A drone's hub has two 2 mm decks that must be held 20 mm apart at ten places, each with an M3 screw from above and another from below, both reaching 6 mm past the deck's inner face. Under a hard landing on one foot the screws of the landing leg pull on the worst-placed of these supports with about 300 N, the nearest deck edge is 3.5 mm from a screw's axis, and 4,000 supports are needed a year for dry outdoor use.

Two screws on one axis and a fixed height call for a round post, turned from 6061-T6 bar. It is 20 mm long and 5 mm across, so it stays 1 mm inside the nearest deck edge.

A 2.5 mm core hole runs right through, and M3 threads go 7 mm deep from each end. That is 1 mm more than the screws reach, so they clamp the deck before they run out of thread. The middle 6 mm stays untapped.

Around the thread the post keeps π/4 x (25 - 9) = 12.6 mm², and 300 N makes 24 MPa there. Steel would add mass for nothing. The outer edges have 0.2 mm chamfers.

CAD program (FreeCAD, mm):

```python
"""Hub standoff."""

import FreeCAD as App
import Part
from FreeCAD import Vector

M3 = 3
M3_CORE = 2.5
TAP_DEPTH = 7
HUB_GAP = 20
POST_D = 5

d = POST_D
length = HUB_GAP
thread = M3
core = M3_CORE

post = Part.makeCylinder(d / 2, length)
post = post.makeChamfer(0.2, [e for e in post.Edges if isinstance(e.Curve, Part.Circle)])
post = post.cut(Part.makeCylinder(core / 2, length))
for z in (0, length - TAP_DEPTH):
    post = post.cut(Part.makeCylinder(thread / 2, TAP_DEPTH, Vector(0, 0, z)))

result = post
Part.show(result)
```
